A vacuum lock's inner door is pressed shut by a bar, hinged at one end. Your pin holds the other end.

Datum is the face that the pin stands on: a 12 mm plate, tapped M12 right through, with a wall directly behind it. The bar is 40 mm thick, and its near face lies 38 mm from the datum. It swings in sideways, and an open slot 17 mm wide in its end passes round the pin. When the door is tightened, the bar pulls away from the datum with 2.5 kN. It also comes to rest sideways against the pin, pushed by hand with less than 40 N.

The door's rim passes 38 mm from the pin's axis. Up to 95 mm of height is free. The pin is fitted from inside a glovebox, where there is little room for tools. One per machine, 300 a year.

The bar must slide in sideways and then be unable to lift off, so the pin is a post with a neck and a head. The neck is 16 mm in the 17 mm slot and runs from 36 to 78.1 mm above the plate, which leaves the bar 0.1 mm under the head. The head is 35 mm across, well over the slot, and ends at 86 mm.

The foot is also 35 mm. Its broad shoulder steadies the pin when the bar comes to rest against it, and still clears the door's rim by 20 mm. The M12 stud is 11.5 long, 8 of it thread, so it cannot touch the wall behind. Its relief, 9.5 mm across, is the smallest section: 2500 N / 71 mm² = 35 MPa in straight pull.

The pull is not straight, though. The tightened bar bends and bears on one side of the head, up to 15.5 mm off the axis. 2500 N x 15.5 mm = 39 Nm bends the 16 mm neck with 96 MPa, and the pull adds 12. These 109 MPa are the highest stress in the pin; 303 yields at 190 MPa or more, so it holds. The foot levers on its rim, 17 mm from the axis, which raises the relief's 35 MPa to about 67.

A 6.5 mm cross hole in the foot takes a tommy bar, so no spanner has to swing inside the box. The pin is turned from bright 35 mm bar; 303 cuts freely and needs no coating.

The part in build123d (millimetres):

```python
"""Catch pin."""

from build123d import *

LUG_THREAD_L = 11.5
BAR_T = 40
BAR_GAP = 38
BAR_OUT = BAR_GAP + BAR_T
BAR_PLAY = 0.1
PIN_D = 35
CATCH_D = 16
PITCH = {4: 0.7, 5: 0.8, 6: 1, 8: 1.25, 10: 1.5, 12: 1.75, 16: 2}
SPANNER_HOLE = 6.5
RUN_OUT = 2
RIGHT, LEFT, REAR, FRONT, UP, DOWN = (Vector(v) for v in ((1, 0, 0), (-1, 0, 0), (0, 1, 0), (0, -1, 0), (0, 0, 1), (0, 0, -1)))
ZERO = Vector(0, 0, 0)
CUT = Mode.SUBTRACT


def at(origin, z=UP, x=None):
    """A place, by its origin and the ways of its z and x."""
    z = Vector(z)
    return Plane(Vector(origin), x_dir=x if x is not None else (REAR if abs(z.X) > 0.99 else RIGHT - z * z.X), z_dir=z).location


def rod(d, z0, z1, *places, mode=Mode.ADD):
    """A cylinder along z of each place."""
    with Locations(*(places or [ZERO])), Locations((0, 0, (z0 + z1) / 2)):
        Cylinder(d / 2, abs(z1 - z0), mode=mode)


def drill(d, z0, z1, *places):
    rod(d, z0, z1, *places, mode=CUT)


def outline(points):
    """A sketch through corners (x, y) or (x, y, radius); a negative radius is a chamfer."""
    with BuildSketch() as sketch:
        with BuildLine():
            Polyline(*[p[:2] for p in points], close=True)
        make_face()
        for p in points:
            if len(p) > 2 and p[2]:
                (fillet if p[2] > 0 else chamfer)(sketch.vertices().sort_by_distance((p[0], p[1], 0))[0], abs(p[2]))
    return sketch.sketch


def turned(profile, on=Location(), mode=Mode.ADD):
    """A profile of (r, z) revolved about z of a place."""
    revolve(on * (Plane.XZ * outline(profile)), Axis(on.position, Plane(on).z_dir), mode=mode)


def threaded_end(d, shoulder, tip, pitch=None):
    """The profile of a thread from its relief at the shoulder to its chamfered tip."""
    pitch = pitch or PITCH[d]
    root, start = d / 2 - 0.7 * pitch, shoulder + RUN_OUT * pitch * (1 if tip > shoulder else -1)
    return [(root, shoulder), (root, start), (d / 2, start), (d / 2, tip, -0.7 * pitch)]


def lug_pin(stud, *head):
    """A pin that is screwed into the plate by a tommy bar, and held by thread lock."""
    with BuildPart() as part:
        turned([(0, -stud), *threaded_end(12, 0, -stud)[::-1], (PIN_D / 2, 0, -0.5), *head])
        drill(SPANNER_HOLE, -PIN_D, PIN_D, at((0, 0, BAR_GAP / 2), RIGHT))
    return part.part


stud = LUG_THREAD_L

r, head = PIN_D / 2, BAR_OUT + BAR_PLAY

result = lug_pin(stud, (r, BAR_GAP - 2), (CATCH_D / 2, BAR_GAP - 2), (CATCH_D / 2, head), (r, head, -2), (r, BAR_OUT + 8, -1.5), (0, BAR_OUT + 8))
```
